Please design the forearm shell of a wrist-driven prosthetic hand. We need 20 a year, each sized to its wearer. Take the wrist axis as datum.

The forearm is 60 mm wide at the wrist and 70 mm at 120 mm back. Stay within 150 mm of the axis. The palm's two ears have their inner faces 39.8 mm either side of centre. They turn on 9.6 mm pins pushed out from inside, with heads 12.8 x 9.4 x 2 mm that must not turn.

On top sits a tensioner box with a dovetail foot: 6 mm high, 31.4 mm wide at the top, flanks at 25 degrees. The foot's underside is 25.6 mm above the axis and its front end 47 mm behind. It slides in from the rear and pushes forward with 178 N. A clip follows it, with a 0.7 mm barb each side, 97.4 mm behind the axis.

Two 32 mm straps hold the shell down. A full grip is 5.5 N m at the wrist: the hand presses the palm down with 89 N, 62 mm ahead of the axis. It's worn against a 3 mm foam lining, which ends 20 mm behind the axis.

The shell must pass 178 N from box to wrist pins without spreading, and stay light on the arm. At 20 a year in changing sizes, I print it in PLA, in its final arched shape. The lower rims and the ears are trimmed to one plane that lies on the bed, so the beads run along the arm, in line with the pull.

The wall is 3.2 mm. Each lower edge thickens to a 5 mm rim with two slots of 36 x 4 mm, which leaves a bar of about 5.5 mm for each strap. The shell tips about the front end of its lining, 20 mm behind the axis, so one strap 93 mm back would carry at least 89 x (62 + 20) / (93 - 20) = 100 N. Each bar takes half of that upright, but the strap runs in under the arm at only about 28 degrees to the level, so it pulls with 50 / sin 28° = 107 N, mostly inward. On a bar 36 mm long, 5.5 mm wide and 5 mm thick that way, this bends it at 107 x 36 / 8 / (5.5 x 5² / 6) = 21 MPa, which PLA bears along its beads.

The dovetail slot is closed in front by a wall 6 mm thick at its root. Over the slot's 36 mm width, 178 N would shear it at 0.8 MPa if it were solid, so a partly filled wall will do. Notches in the flanks take the clip's barbs.

The ears start 31.4 mm from centre, which clears the wrist. A boss brings each to 0.3 mm from the palm's ear, and a rectangular recess keys the pin's head.

The model, in build123d:

```python
"""Gauntlet. Its sole lies on z = 0, with the wrist axis 11.3 mm above it at x = 0 and the arm toward -x.
Sizes are from that axis, before the last step tips the part by 5.4 degrees onto its sole."""

import functools
import math
from build123d import *

PIVOT_PLAY, SEAT_PLAY = 0.4, 0.2  # on the diameter: where a link turns on a pin, and where the pin is keyed
SIDE_PLAY = 0.3
THROUGH = 150
DIGIT_BORE, WRIST_BORE = 8, 10
PIN_FLAT = 0.3  # the side that lies on the printer's bed; the link bears on the other
PIN_HEAD_T, PIN_HEAD_LIP = 2, 1.6
BARB_ROOM = 0.3
PRONGS = {DIGIT_BORE: (1.2, 9.8, 0.5), WRIST_BORE: (1.8, 12.4, 0.6)}  # thickness, length and barb, for 1.2% of strain as they snap
EAR_R = 12.8
EAR_IN = 39.8
EAR_OUT = 47.8
CUFF_T, CUFF_TOP, CUFF_EDGE_R = 3.2, 25.6, 1.2
CUFF_REAR, CUFF_FRONT, CUFF_EDGE = -130, -12, -19
CUFF_SECTIONS = {CUFF_REAR: (33, 18, 49.5, -24), CUFF_FRONT: (32.5, 12, 33.4, -13)}  # shoulder y, its radius, y and z of the lower edge
CUFF_RIM_T, CUFF_RIM_H, CUFF_RIM_R, CUFF_CORNER = 5, 15, 1.8, 10
CUFF_EAR_IN, CUFF_BOSS_R = 31.4, 11.6
SOLE_SLOPE, SOLE_UNDER = 5.4, 11.3  # rims and ears end on one plane, the sole, which lies on the printer's bed
CUFF_WAIST_ANGLE, CUFF_WAIST_R = 238, 10
CREASE_Y, CREASE_D, CREASE_DEPTH = 24.8, 3, 0.4
CAP_FLOOR = 4.8
DOVETAIL_HALF, DOVETAIL_H, DOVETAIL_ANGLE, DOVETAIL_LAND = 16, 6, 25, 0.8
RAIL_HALF, RAIL_REAR, RAIL_FRONT, RAIL_EDGE_R = 23.6, -128, -41, 2.4
RAIL_ROWS = ((-1.6, 0, 0), (2, 0, 0), (DOVETAIL_H, 1.6, 3))  # height over the back; how far sides and ends lean in
RAIL_RAMP = (5.5, 1)  # at the rear end: its length, and the height that is left
STRAP_X = (-43, -93)
STRAP_W = 32
STRAP_BAR, STRAP_SLOT_W, STRAP_SLOT_L = 6, 4, 36
BOX_REAR = -94
BOX_L = 47
BOX_FRONT = BOX_REAR + BOX_L
CLIP_T = 5
CLIP_BARB_X, CLIP_BARB, CLIP_BARB_L, CLIP_BARB_BACK = -97.4, 0.7, 3, 1.5
SOLE = Rot(0, -SOLE_SLOPE, 0) * Pos(0, 0, -SOLE_UNDER)
WRIST_GRIP = (EAR_OUT + SIDE_PLAY + CAP_FLOOR - CUFF_EAR_IN, CAP_FLOOR)
WRIST_PIN_AT = Pos(0, CUFF_EAR_IN, 0) * Rot(0, 90, 0)
WRIST_SIDES = [Rot(0, 0, 0), Rot(180, 0, 0)]


def polar(radius, angle):
    return Vector(radius, 0).rotate(Axis.Z, angle)


def across(y):
    """The side view's plane at y: sketch x and z on it; it looks toward -y."""
    return Plane.XZ.offset(-y)


def outline(plane, *points):
    """A polygon on a plane, facing the way the plane does."""
    face = Face(Wire.make_polygon([Vector(*p) for p in points]))
    return plane * (face if face.normal_at().Z > 0 else -face)


def side_cut(points, width, at=Location(), mode=Mode.SUBTRACT):
    """A polygon of the side view, extruded evenly to both sides."""
    extrude(at * outline(Plane.XZ, *points), width / 2, both=True, mode=mode)


def ribbon(plane, corners, thickness):
    """The section of a bent sheet along its middle line, whose corners are (point, radius)."""
    sides = []
    for shift in (thickness / 2, -thickness / 2):
        ways = [(b - a).normalized() for (a, _), (b, _) in zip(corners, corners[1:])]
        lefts = [Vector(-w.Y, w.X) for w in ways]
        here, edges = corners[0][0] + lefts[0] * shift, []
        for k, (corner, radius) in enumerate(corners[1:-1]):
            reach = radius * math.tan(math.radians(ways[k].get_angle(ways[k + 1])) / 2)
            start, end = corner - ways[k] * reach + lefts[k] * shift, corner + ways[k + 1] * reach + lefts[k + 1] * shift
            edges += [Edge.make_line(here, start), Edge.make_tangent_arc(start, ways[k], end)]
            here = end
        sides.append([*edges, Edge.make_line(here, corners[-1][0] + lefts[-1] * shift)])
    ends = [Edge.make_line(sides[0][k] @ u, sides[1][k] @ u) for k, u in ((-1, 1), (0, 0))]
    return plane * Face(Wire([*sides[0], ends[0], *sides[1][::-1], ends[1]]))


@functools.cache
def pin_seat(bore, grip, catch, way_in, barb_room):
    """What a snap pin needs cut: the head's key recess, its push fit in the cheeks, and the recess for the barbs."""
    r, barb = (bore - PIVOT_PLAY) / 2, PRONGS[bore][2]
    with BuildPart() as seat:
        with BuildSketch(across(PIN_HEAD_T)):
            with Locations((0, PIN_FLAT - r - SEAT_PLAY / 2)):
                Rectangle(bore + 2 * PIN_HEAD_LIP, bore - PIN_FLAT, align=(Align.CENTER, Align.MIN))
        extrude(amount=PIN_HEAD_T + way_in)
        with BuildSketch(across(PIN_HEAD_T)):
            Circle(r + SEAT_PLAY / 2)
        extrude(amount=PIN_HEAD_T + catch - grip)
        with BuildSketch(across(0)):
            Circle(r - barb)
        extrude(amount=-grip)
        if barb_room:
            with BuildSketch(across(grip)):
                Circle(r + BARB_ROOM)
            extrude(amount=-barb_room)
    return seat.part


def cuff_at(x):
    """Shoulder corner, its radius and lower edge of the gauntlet's wall at x, on the wall's middle line."""
    share = (x - CUFF_REAR) / (CUFF_FRONT - CUFF_REAR)
    shoulder, radius, y, z = (a + (b - a) * share for a, b in zip(*CUFF_SECTIONS.values()))
    return Vector(shoulder, CUFF_TOP - CUFF_T / 2), radius, Vector(y, z)


def on_flank(x, side, up, out):
    """A point of the section at x: up the flank from its lower edge, and out from the middle of the thick rim."""
    shoulder, _, edge = cuff_at(x)
    way = (shoulder - edge).normalized()
    point = edge + way * up + Vector(way.Y, -way.X) * (out + (CUFF_RIM_T - CUFF_T) / 2 - 0.2)
    return Vector(side * point.X, point.Y)


def cuff_rim(side):
    """The thick bar along a flank's lower edge, rounded all over but at its front end."""
    corners = ((0, -CUFF_RIM_T / 2), (0, CUFF_RIM_T / 2), (CUFF_RIM_H, CUFF_RIM_T / 2), (CUFF_RIM_H, -CUFF_RIM_T / 2))
    with BuildPart() as rim:
        loft([outline(Plane.YZ.offset(x), *(on_flank(x, side, *corner) for corner in corners)) for x in CUFF_SECTIONS], ruled=True)
        rear = rim.faces().sort_by(Axis.X)[0].edges().sort_by(Axis.Z)
        fillet(rear[0], CUFF_CORNER)
        fillet(rim.edges().sort_by_distance(rear[-1].center())[0], CUFF_RIM_T / 2)
        fillet(rim.faces().sort_by(SortBy.AREA)[-2:].edges().sort_by(Axis.X)[:-2], CUFF_RIM_R)
    return rim.part


def cuff_ear(side):
    """The plate round a wrist pin, with a round edge toward the wrist."""
    with BuildPart() as ear:
        with BuildSketch(across(side * CUFF_EAR_IN)):
            Circle(EAR_R)
            Polygon(tuple(polar(EAR_R, 99))[:2], (CUFF_FRONT - 2, EAR_R - 2.2), (CUFF_FRONT - 2, -EAR_R), (0, -EAR_R), align=None)
        extrude(amount=-side * CUFF_RIM_T)
        fillet(ear.faces().sort_by_distance((0, 0, 0))[0].edges().sort_by(Axis.X)[1:], CUFF_EDGE_R)
    return ear.part


def dovetail(x, play, height):
    """The dovetail's section at x, up to that height over the slot's floor; upright lands blunt both ends of each flank."""
    low, high = DOVETAIL_LAND, DOVETAIL_H - DOVETAIL_LAND
    half = lambda z: DOVETAIL_HALF - play + (high - min(max(z, low), high)) * math.tan(math.radians(DOVETAIL_ANGLE))
    levels = sorted({0, low, min(high, height), height})
    return outline(Plane.YZ.offset(x), *((side * half(z), CUFF_TOP + z) for side in (1, -1) for z in levels[::side]))


def rear_ramp(x, top, length, left):
    """Slopes off the rear end of what stands on the gauntlet's back."""
    side_cut([(x, CUFF_TOP + left), (x + length, CUFF_TOP + top), (x, CUFF_TOP + top)], THROUGH)


with BuildPart() as cuff:
    for x in CUFF_SECTIONS:
        shoulder, radius, edge = cuff_at(x)
        right = [(shoulder, radius), (edge + (shoulder - edge).normalized() * (CUFF_RIM_H - 3), 0)]
        add(ribbon(Plane.YZ.offset(x), [*((Vector(-p.X, p.Y), r) for p, r in right[::-1]), *right], CUFF_T))
    loft(ruled=True)
    fillet(cuff.faces().sort_by(Axis.X)[0].edges().sort_by(Axis.Z)[2:], CUFF_EDGE_R)
    for side in (1, -1):
        # thick lower rim with two strap slots
        add(cuff_rim(side))
        for x in STRAP_X:
            rear, front = (Vector(x + dx, *tuple(on_flank(x + dx, side, STRAP_BAR + STRAP_SLOT_W / 2, 0))[:2]) for dx in (-STRAP_W / 2, STRAP_W / 2))
            rise = on_flank(x, side, 1, 0) - on_flank(x, side, 0, 0)
            with BuildSketch(Plane((rear + front) / 2, x_dir=front - rear, z_dir=(front - rear).cross(Vector(0, rise.X, rise.Y)))):
                SlotOverall(STRAP_SLOT_L, STRAP_SLOT_W)
            extrude(amount=CUFF_RIM_T, both=True, mode=Mode.SUBTRACT)
    # the front edge is set back above the ears
    with BuildSketch(Plane.XZ) as profile:
        with Locations((CUFF_EDGE, EAR_R - 2)):
            Rectangle(THROUGH, THROUGH, align=Align.MIN)
        fillet(profile.vertices().sort_by_distance((CUFF_EDGE, EAR_R))[0], CUFF_CORNER / 2)
    extrude(amount=THROUGH, both=True, mode=Mode.SUBTRACT)
    # ears, each with a boss toward the palm's ear and a keyed seat for the pin
    add([cuff_ear(side) for side in (1, -1)])
    for side in WRIST_SIDES:
        with BuildSketch(Plane(side * across(EAR_IN - SIDE_PLAY).location)):
            Circle(CUFF_BOSS_R)
        extrude(amount=CUFF_RIM_T)
        add(side * WRIST_PIN_AT * pin_seat(WRIST_BORE, *WRIST_GRIP, 1, 0), mode=Mode.SUBTRACT)
    # a waist that runs into the ears from below
    waist = polar(EAR_R + CUFF_WAIST_R, CUFF_WAIST_ANGLE)
    with BuildSketch(Plane.XZ):
        with BuildLine():
            ear = CenterArc((0, 0), EAR_R, CUFF_WAIST_ANGLE, 270 - CUFF_WAIST_ANGLE)
            hollow = CenterArc(waist, CUFF_WAIST_R, CUFF_WAIST_ANGLE - 180, 180)
            Polyline(hollow @ 1, (0, waist.Y), ear @ 1)
        make_face()
    extrude(amount=THROUGH, both=True, mode=Mode.SUBTRACT)
    # rails of the dovetail slot, shut toward the hand, with a notch each side for the clip's barbs
    for z, inset, ramp in RAIL_ROWS:
        add(outline(Plane.XY.offset(CUFF_TOP + z), *((x, s * (RAIL_HALF - inset)) for x, s in ((RAIL_REAR + ramp, -1), (RAIL_FRONT - ramp, -1), (RAIL_FRONT - ramp, 1), (RAIL_REAR + ramp, 1)))))
    loft(ruled=True)
    fillet(cuff.faces().sort_by(Axis.Z)[-1].edges(), RAIL_EDGE_R)
    rear_ramp(RAIL_REAR, DOVETAIL_H, *RAIL_RAMP)
    extrude(dovetail(BOX_FRONT, 0, DOVETAIL_H), CUFF_REAR - BOX_FRONT, mode=Mode.SUBTRACT)
    notch = ((-CLIP_BARB_BACK, 0.05), (0, -CLIP_BARB), (CLIP_BARB_L + 1, 0.05))
    loft([dovetail(CLIP_BARB_X + x, play, CLIP_T - 1) for x, play in notch], ruled=True, mode=Mode.SUBTRACT)
    # a shallow crease in each rail's outer side, just above the back
    with BuildSketch(Plane.YZ):
        with Locations(*((s * CREASE_Y, CUFF_TOP + CREASE_D / 2 - CREASE_DEPTH) for s in (1, -1))):
            Circle(CREASE_D / 2)
    extrude(amount=-THROUGH, mode=Mode.SUBTRACT)
with BuildPart() as gauntlet:
    add(SOLE.inverse() * cuff.part)
    split(bisect_by=Plane.XY)

result = gauntlet.part
```
